This section of a shear's side plate carries a handwheel shaft and the pivot pin of the cutting beam. Positions are from the shaft's axis, seen from outside.

- The plate is 60 mm thick, and the section at most 600 × 550 mm.
- Shaft: a bush with a 30 mm seat at the inner face. Outside, a housing with a 102 mm spigot, 3 mm long, held by three M8 screws on a 118 mm circle at 30°, 150° and 270°, which enter 14 mm.
- Pivot pin: 83.1 mm left, 228.3 mm down. Its seat is 90.04 mm, with a 3 mm fillet under an outside flange. Eight M12 screws on a 114 mm circle, the first at 22.5°, enter 23 mm.
- Two 16 mm stop pins sit 25 mm deep in the inner face, at 75.5 right, 167.3 down and at 165.4 left, 79.6 down.
- The pivot takes 100 kN, 60 mm inside the inner face.
- Oil and scale; 500 a year.

The pivot decides the steel. If the pin's seat alone took the 100 kN and its moment, the bore's edges would see about 200 MPa. S235 yields at some 215 MPa in 60 mm plate, so I take S355, and the pin's flange relieves the bore further.

The outline is a plain 530 × 480 mm rectangle, flame cut. The shaft's and the pivot's bores are then made on the mill in one set-up, since the distance between shaft and pivot sets the running of whatever links them.

The 30 mm bore goes right through, and a 102 mm recess round it takes the spigot. It is 4 mm deep, so the 3 mm spigot never bottoms. A 3.5 mm chamfer at the pivot bore's mouth clears the pin's fillet. The M8 threads are 18 mm deep and the M12 threads 27 mm, so no screw reaches the end of its thread. The stop pins' holes are blind from inside and 0.02 mm under size, which holds the pins by their press fit.

CAD program (build123d, mm):

```python
"""Side frame."""

from math import asin, degrees, radians, tan
from build123d import *

DOWEL_TIGHT = 0.02
EDGE = 0.5
PITCH = {5: 0.8, 6: 1, 8: 1.25, 10: 1.5, 12: 1.75}  # ISO metric coarse
CORE = {5: 4.2, 6: 5, 8: 6.8, 10: 8.5, 12: 10.2}
SCREW = 8
SCREW_TAP = 18
SCREWS = 3
FRAME_W, FRAME_H, FRAME_T = 530, 480, 60
AXIS_X, AXIS_H = 300, 330  # the shaft's axis from the lower left corner
BOLT_CIRCLE = 118
BOLT_START = 30
SPIGOT_D = 102
SPIGOT_DEPTH = 4
BUSH_D = 30
TICKS = 17
TICK_STEP = 20
TRAVEL = (TICKS - 1) * TICK_STEP
MODULE = 3
PINION_TEETH, WHEEL_TEETH, SECTOR_TEETH = 18, 144, 21
STOP_D = 16
STOP_DEPTH = 25
STOP_R = 170
PIVOT_LEAN = 20  # the line of centres from upright
PIVOT_SEAT_D = 90
PIVOT_FILLET = 3
PIVOT_SCREW = 12
PIVOT_SCREWS = 8
PIVOT_CIRCLE = 114
PIVOT_TAP = 27
RATIO = WHEEL_TEETH / PINION_TEETH
CENTRES = MODULE * (PINION_TEETH + WHEEL_TEETH) / 2
SWING = TRAVEL / RATIO
SECTOR_ANGLE = 360 * SECTOR_TEETH / WHEEL_TEETH
STOP_ANGLE = (SECTOR_ANGLE + SWING) / 2 + degrees(asin(STOP_D / 2 / STOP_R))
PIVOT_CHAMFER = PIVOT_FILLET + EDGE


def polar(radius, *angles):
    return [Vector(radius, 0).rotate(Axis.Z, angle) for angle in angles]


def bolt_circle(diameter):
    return polar(diameter / 2, *range(BOLT_START, 360, 360 // SCREWS))


PIVOT = polar(CENTRES, 270 - PIVOT_LEAN)[0]
STOPS = [PIVOT + p for p in polar(STOP_R, 90 - PIVOT_LEAN - STOP_ANGLE, 90 - PIVOT_LEAN + STOP_ANGLE)]
BOLTS = bolt_circle(BOLT_CIRCLE)
PIVOT_BOLTS = polar(PIVOT_CIRCLE / 2, *[(n + 0.5) * 360 / PIVOT_SCREWS for n in range(PIVOT_SCREWS)])


def half_section(*corners):
    """Sketch of a turned piece; a corner is (diameter, z) or (diameter, z, chamfer)."""
    with BuildSketch(Plane.XZ) as half:
        Polygon(*[(d / 2, z) for d, z, *_ in corners], align=None)
        for d, z, size in (corner for corner in corners if len(corner) == 3):
            chamfer(half.vertices().sort_by_distance((d / 2, z))[0], size)
    return half.sketch


def blind_hole(d, depth, core, core_depth):
    """A tapped or reamed hole under z = 0, with the drilled hole and its point beyond."""
    point = core / 2 / tan(radians(70))
    with BuildPart() as hole:
        revolve(half_section((0, 0), (0, -core_depth - point), (core, -core_depth), (core, -depth), (d, -depth), (d, 0)))
    return hole.part


def tapped_hole(d, depth):
    return blind_hole(d, depth, CORE[d], depth + 3 * PITCH[d])


with BuildPart() as frame:
    with Locations((-AXIS_X, -AXIS_H, -FRAME_T)):
        Box(FRAME_W, FRAME_H, FRAME_T, align=Align.MIN)
    CounterBoreHole(BUSH_D / 2, SPIGOT_D / 2, SPIGOT_DEPTH)
    with Locations(BOLTS):
        add(tapped_hole(SCREW, SCREW_TAP), mode=Mode.SUBTRACT)
    with Locations(PIVOT):
        CounterSinkHole(PIVOT_SEAT_D / 2, PIVOT_SEAT_D / 2 + PIVOT_CHAMFER, counter_sink_angle=90)
        with Locations(PIVOT_BOLTS):
            add(tapped_hole(PIVOT_SCREW, PIVOT_TAP), mode=Mode.SUBTRACT)
    with Locations((0, 0, -FRAME_T)), Locations(STOPS), Locations(Rot(X=180)):
        Hole((STOP_D - DOWEL_TIGHT) / 2, STOP_DEPTH)

result = frame.part
```
